On a hull-cleaning robot that must float neutrally, a plastic side cover stands off from the frame, and its upper edge needs holding at two places on each side. At each place the gap from the washer on the frame to the cover's inner face is 62.5 mm; the cover has a socket 10.4 mm across and 6 mm deep, and an M5 screw comes in from each end, reaching up to 10 mm into the gap. Nothing turns on the part, but the cover can push sideways on its end with about 38 N. It stays in salt water, and 800 a year are needed.

Nothing runs on this post, so it doesn't need a steel surface. Acetal won't corrode and takes up little water. It also saves weight that foam would otherwise have to lift: 4.4 cm³ weighs about 6 g, against 35 g in stainless.

It is plain 10 mm rod, 62.5 mm long, faced and tapped M5 at both ends. The diameter drops into the cover's socket with 0.4 mm of play. The threads are 12 mm deep, so neither screw bottoms.

At worst the post is a cantilever: 38 N × 62.5 mm over 92 mm³ at the tapped end is 26 MPa, under half of acetal's yield. A 0.5 mm chamfer at each end helps it into the socket.

The model, in FreeCAD:

```python
"""Cover post. Nothing turns on it."""

import math
import FreeCAD as App
import Part
from FreeCAD import Vector

PITCH = {3: 0.5, 4: 0.7, 5: 0.8, 12: 1.5, 16: 1.5}  # ISO 261 coarse; EN 60423 for the glands
FENDER_T = 1.5
AXLE_D = 10
COVER_X = 209
COVER_T = 3
COVER_IN = COVER_X - COVER_T
WALL_X = 142


def tan(angle):
    return math.tan(math.radians(angle))


FLIP = App.Placement(Vector(0, 0, 0), App.Rotation(Vector(0, 1, 0), 180))


def drilled_depth(d, depth):
    return depth + 2 * PITCH[d]


def tapped(d, depth):
    """A blind tapped hole below z = 0, with its tap drill."""
    r, floor = (d - PITCH[d]) / 2, -drilled_depth(d, depth)
    tip = r / tan(59)
    thread = Part.makeCylinder(d / 2, depth, Vector(0, 0, -depth))
    drill = Part.makeCylinder(r, -depth - floor, Vector(0, 0, floor))
    point = Part.makeCone(0, r, tip, Vector(0, 0, floor - tip))
    return thread.multiFuse([drill, point]).removeSplitter()


END_THREAD = 12
ROD_CHAMFER = 0.5


def rod(length):
    """Acetal rod, tapped M5 at both ends."""
    part = Part.makeCylinder(AXLE_D / 2, length)
    part = part.makeChamfer(ROD_CHAMFER, [e for e in part.Edges if isinstance(e.Curve, Part.Circle)])
    hole = tapped(5, END_THREAD)
    part = part.cut(hole.translated(Vector(0, 0, length)))
    return part.cut(hole.transformed(FLIP.toMatrix()))


result = rod(COVER_IN - WALL_X - FENDER_T)
Part.show(result)
```
